A hanging flag in a vacuum load lock comes to rest through an M4 set screw with a 2.5 mm flat tip. It needs something to rest on that neither chips nor sheds metal.

The only place is the flat end of an aluminium lip, 12.5 mm deep and 33 high. Measure from the lip's rear lower corner, and outward from its end face. Two M3 threads, 8 deep, go into that end at depth 5, heights 9.25 and 22.75. They are blind, and take M3x12 cap screws that are drilled through as vents. The stop screw comes from behind, along the lip's depth, 4 mm outward from the end face and 24 high. Its tip must stop level with the lip's rear face.

Force at rest is about 6 N. Temperature is 15 to 60 °C, and no gas may be trapped. Make 150 a year.

This is a small block that a screw tip taps, so it should be plastic and clean in vacuum. I mill it from PEI. Six newtons on a 2.5 tip is 1.2 MPa, so strength does not matter.

The block is 10 deep, 27 high and stands 10 out from the lip. Its rear side lies level with the lip's rear face and is the landing face. The stop screw, 4 out, meets it well inside its edges.

Two 3.4 holes, 13.5 apart, take the M3 screws. Counterbores 6 wide and 3 deep sink their heads and leave 7 of plastic under them. The holes run through the middle of the 10 mm depth, so 3.3 remains between each hole and the landing face, and 2 at the counterbores.

The four edges that run outward from the lip have a radius of 2. The block is milled on a carrier, which is faced off last.

CAD program (FreeCAD, mm):

```python
"""Flag pad. The flag's stop screw rests on its rear side, x = -5.

Origin on the lip's end face, at depth 5 and height 16 from the lip's rear lower corner;
x runs along the lip's depth, y down, z outward along the pad's screws."""

import FreeCAD as App
import Part
from FreeCAD import Vector

CLAMP_D = 9.525
CLEAR = {3: 3.4, 4: 4.5, 5: 5.5, 6: 6.6, CLAMP_D: 10.3}
PAD_SIZE = (10, 27, 10)
PAD_SCREW_STEP = 13.5
PAD_SINK_D = 6
PAD_SINK = 3

length, width, height = PAD_SIZE
pad = Part.makeBox(length, width, height, Vector(-length / 2, -width / 2, 0))
pad = pad.makeFillet(2, [e for e in pad.Edges if e.BoundBox.ZLength > height / 2])

for y in (-PAD_SCREW_STEP / 2, PAD_SCREW_STEP / 2):
    hole = Part.makeCylinder(CLEAR[3] / 2, height, Vector(0, y, 0))
    sink = Part.makeCylinder(PAD_SINK_D / 2, PAD_SINK, Vector(0, y, height - PAD_SINK))
    pad = pad.cut(hole).cut(sink)

result = pad
Part.show(result)
```
